The upper door of our bandsaw is a shallow sheet pan that covers the top wheel. Its hinge side has a folded lip. Your part continues that lip round the rest of the pan's open edge, along the top and down the latch side.

Measure x from the hinge pin and z from the floor. The folded lip ends at x = 22.5. The pan's 2 mm rim falls 2° along the top from z = 2,066 near the hinge, turns a corner of 150 mm radius, and runs down at x = 572 to z = 1,536.

The safety switch's key sits on the lip's rear face and enters the frame when the door shuts. Its foot covers x = 552 to 562 and z = 1,865 to 1,895, with M3 screws at x = 557, z = 1,870 and 1,890. The shut door stands 5 mm off the frame. Doors are opened for every band change. 500 per year.

A lip can't be folded round a 150 mm corner, so this one is a separate flat strip, laser-cut from 2 mm DC01 and welded to the rim's edge. Top, corner and side are one piece, which leaves no joint in the corner. It turns the rim's thin edge into an angle, so the pan keeps its shape when the door is pulled or slammed.

The key's foot sets the width. At 20 mm, the lip's inner edge lies at x = 552 on the latch side, exactly where the foot ends. A narrower lip would leave part of the foot hanging in the air, and the key could tilt and miss its switch.

The two M3 holes are tapped in the sheet, with four turns of thread. The outer edge follows the rim, and the left end meets the folded lip. The edges are brushed before the door is coated, since hands touch them at every band change.

CAD program (build123d, mm):

```python
"""Upper door lip."""

from math import acos, cos, radians, sin, tan
from build123d import *

COLUMN_X = (-474, -264)
HEIGHT = 2066
INNER = COLUMN_X[1]
SIDE = 306
WALL = 3
HEAD_Z, HEAD_R, HEAD_RISE, HEAD_FALL = 1511, 150, 2.5, 2  # the floor rises and the roof falls by these degrees
HINGE_X = -266
DOOR_GAP = 5
DOOR_T = 2
DOOR_LIP = 20
DOOR_BACK = -DOOR_GAP / 2
DOOR_EDGE = 2.5
DOOR_SWITCH_Z = (1880, 438)
KEY_DROP = 12
KEY_SCREWS = [(-10, 0), (10, 0)]
ADD = Mode.ADD
CUT = Mode.SUBTRACT
RIGHT = (1, 0, 0)
LEFT = (-1, 0, 0)
BACK = (0, 1, 0)
UP = (0, 0, 1)
ALONG = {"x": RIGHT, "y": BACK, "z": UP}


def on(point, way=UP, spin=0):
    """The place at point whose z points along way."""
    return Plane(point, x_dir=BACK if way in (RIGHT, LEFT) else RIGHT, z_dir=way).location * Rot(0, 0, spin)


def across(axis, at):
    return {"x": Plane.YZ.offset(at), "y": Plane.XZ.offset(-at), "z": Plane.XY.offset(at)}[axis]


def outline(points):
    """A face through corners (u, v), rounded corners (u, v, radius) and middles of arcs (u, v, "arc")."""
    path = []
    for before, point, after in zip([points[-1], *points], points, [*points[1:], points[0]]):
        p, r = Vector(point[:2]), point[2] if len(point) > 2 else 0
        if r == "arc" or not r:
            path.append((p, bool(r)))
            continue
        a, b = (Vector(before[:2]) - p).normalized(), (Vector(after[:2]) - p).normalized()
        half = acos(a.dot(b)) / 2
        path += [(p + a * (r / tan(half)), False), (p + (a + b).normalized() * (r / sin(half) - r), True), (p + b * (r / tan(half)), False)]
    edges = []
    for (p, middle), (q, arc), (s, _) in zip(path, path[1:] + path[:1], path[2:] + path[:2]):
        if arc:
            edges.append(Edge.make_three_point_arc(p, q, s))
        elif not middle and (q - p).length > 1e-6:
            edges.append(Edge.make_line(p, q))
    face = Face(Wire(edges))
    return face if face.normal_at().Z > 0 else -face


def prism(axis, points, span, mode=ADD):
    """Sketches an outline, or a list of them, and extrudes it over span."""
    with BuildSketch(across(axis, min(span))) as sketch:
        add([outline(p) for p in (points if isinstance(points[0], list) else [points])])
    extrude(sketch.sketch, amount=abs(span[1] - span[0]), dir=ALONG[axis], mode=mode)


def head_floor(x):
    return HEAD_Z + (x - INNER) * tan(radians(HEAD_RISE))


def head_roof(x):
    return HEIGHT - (x - INNER) * tan(radians(HEAD_FALL))


def head_edge(left, inset=0, shift=0):
    """Up the head's right side, round its corner and along the roof to x = left."""
    x, drop = SIDE - inset, inset / cos(radians(HEAD_FALL))
    return [(x - shift, head_floor(SIDE)), (x - shift, head_roof(x) - drop, HEAD_R - inset), (left - shift, head_roof(left) - drop)]


def head_band(left, outer, inner, shift=0):
    return head_edge(left, outer, shift) + head_edge(left, inner, shift)[::-1]


AT_DOOR_SWITCHES = [Pos(SIDE - WALL, 0, z) * Rot(0, 90, 0) for z in DOOR_SWITCH_Z]  # inside the right walls, behind the rims
AT_DOOR_KEYS = [Pos(-HINGE_X, 0) * place * on((0, DOOR_BACK, -KEY_DROP), BACK) for place in AT_DOOR_SWITCHES]  # on the shut doors, from the hinge pin


def door_key_holes(k):
    with Locations(*[AT_DOOR_KEYS[k] * Pos(*p) for p in KEY_SCREWS]):
        Cylinder(1.5, 2 * DOOR_T, mode=CUT)


with BuildPart() as lip:
    prism("y", head_band(HINGE_X + DOOR_EDGE + DOOR_LIP, 0, DOOR_LIP, HINGE_X), (DOOR_BACK - DOOR_T, DOOR_BACK))
    door_key_holes(0)

result = lip.part
```
